Two half-round skirts meet at an upright seam on a robot's right side, with a round-ended slot left across the seam. Design the dark insert that closes it. The slot is 86 by 16 mm at the skirts' inside, centred on the seam and 122 mm above the floor, and narrows outward by 1 degree. The skirts are 3 mm thick. Their outside bulges from a radius of about 247 mm at the slot's lower end to 250 in the middle.

The front skirt is fixed. The rear one is a bumper: its half of the slot stands 2 mm further back at rest, and it moves forward by those 2 mm when struck. The insert must never hinder it. Feet and trolleys hit this area; 2,000 inserts are needed a year.

Only one of the two skirts stands still, so the insert may be held by that one alone. It is moulded in ABS and bonded to the fixed skirt.

At the skirt's inside the body is 85.6 by 15.6 mm, with the slot's 1 degree taper, and its face continues the skirt's bulge. That leaves 0.2 mm to the fixed half. The bumper's half stands 2.2 mm away at rest and still has 0.2 mm when fully pushed in.

Behind the fixed skirt a flange, 1.2 mm thick, reaches 5 mm past the body to give the glue a face. It ends 1 mm short of the seam on the fixed side. A flange all round would lie against the back of the bumper's wall and rub on it. The body is 4.2 mm thick: the skirt's 3 mm plus the flange.

The model, in CadQuery:

```python
"""Port cover."""

import cadquery as cq

WALL = 3
DRAFT = 1
SKIRT_ROWS = [(233, 24), (243, 50), (248.5, 90), (250, 135), (249, 170), (247, 200)]  # radius, height
RING_R = 247
PORT_W, PORT_L, PORT_Z, PORT_FLANGE = 16, 86, 122, 5  # the dark insert in the skirt's right seam


def skirt_line(inset=0):
    rows = [cq.Vector(r, 0, z) for r, z in SKIRT_ROWS]
    line = cq.Edge.makeSpline(rows)
    params = [0.0]  # the spline's parameter runs along the chords
    for p, q in zip(rows, rows[1:]):
        params.append(params[-1] + (q - p).Length)
    ways = [line.tangentAt(t, mode="parameter") for t in params]
    return [(p.x - inset / way.z, p.z) for p, way in zip(rows, ways)]


def skirt_form(inset):
    # drawn on the -x side, which keeps the seam away from the port
    line = [(-r, z) for r, z in skirt_line(inset)]
    return (
        cq.Workplane("XZ")
        .spline(line)
        .lineTo(0, line[-1][1])
        .lineTo(0, line[0][1])
        .close()
        .revolve(360, (0, 0), (0, 1))
    )


def port_form(grow):
    return (
        cq.Workplane("YZ", origin=(RING_R - 10, 0, PORT_Z))
        .slot2D(PORT_L + 2 * grow, PORT_W + 2 * grow, 90)
        .extrude(20, taper=DRAFT)
    )


def port_cover_forms():
    # the flange keeps clear of the floating half
    fixed_side = (
        cq.Workplane("XY")
        .box(60, 40, 140, centered=(True, False, True))
        .translate((RING_R, -1 - 40, PORT_Z))
    )
    flange = port_form(PORT_FLANGE).intersect(skirt_form(WALL)).intersect(fixed_side)
    skin = flange.union(port_form(0).intersect(skirt_form(0)))
    return skin, skirt_form(WALL + 1.2)


skin, room = port_cover_forms()
result = skin.cut(room)
```
